A float helps keep our pool cleaner upright and rolls on walls. This part carries it and swings fore and aft on the head.

The head has a crosswise boss, 35 mm wide and 10 mm across, with a 6 mm hole right through. The tube sockets above and below it are 39 mm wide. The float is 76 mm in diameter and 56 mm wide, with a blind hole in each pole, 5 mm across and 6.4 mm deep; its ends slope a little, so it measures 55.7 mm over the rims of these holes. It must spin freely. It lifts 1.5 N and should give at least 0.2 N·m about the boss when the arm lies level. Swung about 100° back from upright, the arm must come to rest on the head's crest, which is about 31 mm wide there and lies 94 mm from the boss's axis.

Both ends have to go in without tools or loose pieces, and a knock from the side must not pull them out. Chlorine and sun. We build 30,000 cleaners a year.

With no loose pieces allowed, the arm has to be its own spring, so it is one PP hoop of 5.5 mm round section. Its two inturned pins are 5.3 mm across and sit 15.5 mm deep in the boss. They nearly meet in the middle, so a sideways push on the hoop cannot free one. To fit it, each leg is spread 16 mm: about 3 × 4 × 16/95² = 2% strain, easy for PP. Collars of 9.5 mm run on the boss's faces.

The float's axle is 165 mm out: 1.5 N × 0.165 m = 0.25 N·m. Its two 4.5 mm stubs reach 6 mm into the poles, and their shoulders, 56 mm apart, leave the float 0.3 mm of end play.

A crossbar 95 mm from the boss ties the legs and lands on the crest as the rear stop. Ribs along the outside of the legs stiffen them, which keeps the pins in.

It is injection moulded flat, parted in the hoop's own plane, with no slides. The PP must be a UV-stabilised grade: pool chlorine does it little harm, but plain PP turns brittle in the sun, and the legs could then snap when they are spread or knocked.

The part in OpenSCAD (millimetres):

```openscad
// Float arm. The hoop. Its two ends spring into the head's boss, where the ribbed legs keep them, and two short pins carry the float.

$fn = 96;

PIVOT_BOSS_HALF = 17.5;
ARM_D = 5.5;
ARM_TOP = 221;
ARM_HALF = 32;
ARM_FOOT_HALF = 30;
CROSSBAR_Z = 95;
CROSSBAR_D = 5;
FLOAT_Z = 165;
CROSSBAR_BLEND_R = 5;
CROSSBAR_BLEND_T = 3;
LEG_RIB_Z = [6, 70, 135];  // from, highest, to
LEG_RIB_H = 2.6;
LEG_RIB_T = 2.4;
ARM_PIN_END = 2;
ARM_COLLAR_D = 9.5;
ARM_COLLAR_T = 3;
FLOAT_HALF = 28;
AXLE_D = 4.5;
AXLE_DEPTH = 6;

BEND_R = 4;
eps = 0.01;

shoulder = ARM_TOP - ARM_HALF;
seat = PIVOT_BOSS_HALF + 0.1;
r = ARM_D / 2;
axle = AXLE_D / 2;
pole = FLOAT_HALF;

// Stations of a left-hand bend in the YZ plane: [centre, radius, heading]
function bend(centre, radius, from, to) =
    let (steps = ceil((to - from) / 1.5))
    [for (i = [0:steps]) [centre, radius, from + (to - from) * i / steps]];

// The arc from a through b to c, as points
function arc_through(a, b, c, steps = 48) =
    let (
        u = b - a,
        v = c - a,
        centre = a + [v[1] * (u * u) - u[1] * (v * v),
                      u[0] * (v * v) - v[0] * (u * u)] / (2 * cross(u, v)),
        from = atan2(a[1] - centre[1], a[0] - centre[0]),
        to = atan2(c[1] - centre[1], c[0] - centre[0])
    )
    [for (i = [0:steps])
        let (t = from + (to - from) * i / steps)
        centre + norm(a - centre) * [cos(t), sin(t)]];

// A round rod through the stations of a path in the YZ plane
module rod(stations, radius) {
    n = $fn;
    last = len(stations) - 1;
    points = [
        for (s = stations, j = [0:n - 1])
            let (a = 360 * j / n, out = s[1] + radius * sin(a))
            [radius * cos(a), s[0][0] + out * sin(s[2]), s[0][1] - out * cos(s[2])]
    ];
    sides = [
        for (i = [0:last - 1], j = [0:n - 1])
            let (k = (j + 1) % n)
            [i * n + j, (i + 1) * n + j, (i + 1) * n + k, i * n + k]
    ];
    ends = [
        [for (j = [0:n - 1]) j],
        [for (j = [n - 1:-1:0]) last * n + j]
    ];
    polyhedron(points, concat(sides, ends), convexity = 6);
}

module hoop() {
    lean = atan((ARM_HALF - ARM_FOOT_HALF) / (CROSSBAR_Z - 12));
    foot_y = ARM_FOOT_HALF - BEND_R * tan((90 - lean) / 2);
    knee_y = ARM_HALF - BEND_R;
    knee_z = CROSSBAR_Z - 12 + BEND_R * tan(lean / 2);
    rod(concat(
        [[[seat + 1, 0], 0, 0]],
        bend([foot_y, BEND_R], BEND_R, 0, 90 - lean),
        bend([knee_y, knee_z], BEND_R, 90 - lean, 90),
        bend([0, shoulder], ARM_HALF, 90, 270),
        bend([-knee_y, knee_z], BEND_R, 270, 270 + lean),
        bend([-foot_y, BEND_R], BEND_R, 270 + lean, 360),
        [[[-seat - 1, 0], 0, 360]]
    ), r);
}

// A plate of a (y, z) outline, centred on the YZ plane, on both legs
module on_both_legs(thickness) {
    for (side = [0, 1])
        mirror([0, side, 0])
            rotate([90, 0, 90])
                linear_extrude(thickness, center = true)
                    children();
}

module leg_rib() {
    low = [ARM_FOOT_HALF + 1.5, LEG_RIB_Z[0]];
    middle = [ARM_HALF + ARM_D / 2 + LEG_RIB_H, LEG_RIB_Z[1]];
    high = [ARM_HALF + 1.5, LEG_RIB_Z[2]];
    polygon(concat(arc_through(low, middle, high), [[ARM_HALF, LEG_RIB_Z[1]]]));
}

module crossbar_blend() {
    centre = ARM_HALF - ARM_D / 2 - CROSSBAR_BLEND_R + 0.6;
    rise = CROSSBAR_D / 2 + CROSSBAR_BLEND_R - 0.6;
    difference() {
        translate([centre, CROSSBAR_Z - rise])
            square([ARM_HALF - centre, 2 * rise]);
        for (side = [-1, 1])
            translate([centre, CROSSBAR_Z + side * rise])
                circle(CROSSBAR_BLEND_R);
    }
}

module pin() {
    rotate_extrude()
        polygon([
            [0, ARM_PIN_END], [r - 0.8, ARM_PIN_END], [r - 0.1, ARM_PIN_END + 0.7],
            [r - 0.1, seat], [ARM_COLLAR_D / 2, seat],
            [ARM_COLLAR_D / 2, seat + ARM_COLLAR_T - 1.2],
            [r - 0.3, seat + ARM_COLLAR_T], [0, seat + ARM_COLLAR_T]
        ]);
}

module stub() {
    rotate_extrude()
        polygon([
            [0, pole - AXLE_DEPTH], [axle - 0.7, pole - AXLE_DEPTH],
            [axle, pole - AXLE_DEPTH + 0.7], [axle, pole], [axle + 1.7, pole],
            [axle + 1.7, pole + 0.9], [axle, pole + 2], [axle, ARM_HALF], [0, ARM_HALF]
        ]);
}

union() {
    hoop();
    translate([0, 0, CROSSBAR_Z])
        rotate([90, 0, 0])
            cylinder(d = CROSSBAR_D, h = 2 * ARM_HALF + eps, center = true);
    // a rib bows out along each leg, and the crossbar blends into it
    on_both_legs(LEG_RIB_T) leg_rib();
    on_both_legs(CROSSBAR_BLEND_T) crossbar_blend();
    for (turn = [-90, 90]) {
        rotate([turn, 0, 0]) pin();
        translate([0, 0, FLOAT_Z]) rotate([turn, 0, 0]) stub();
    }
}
```
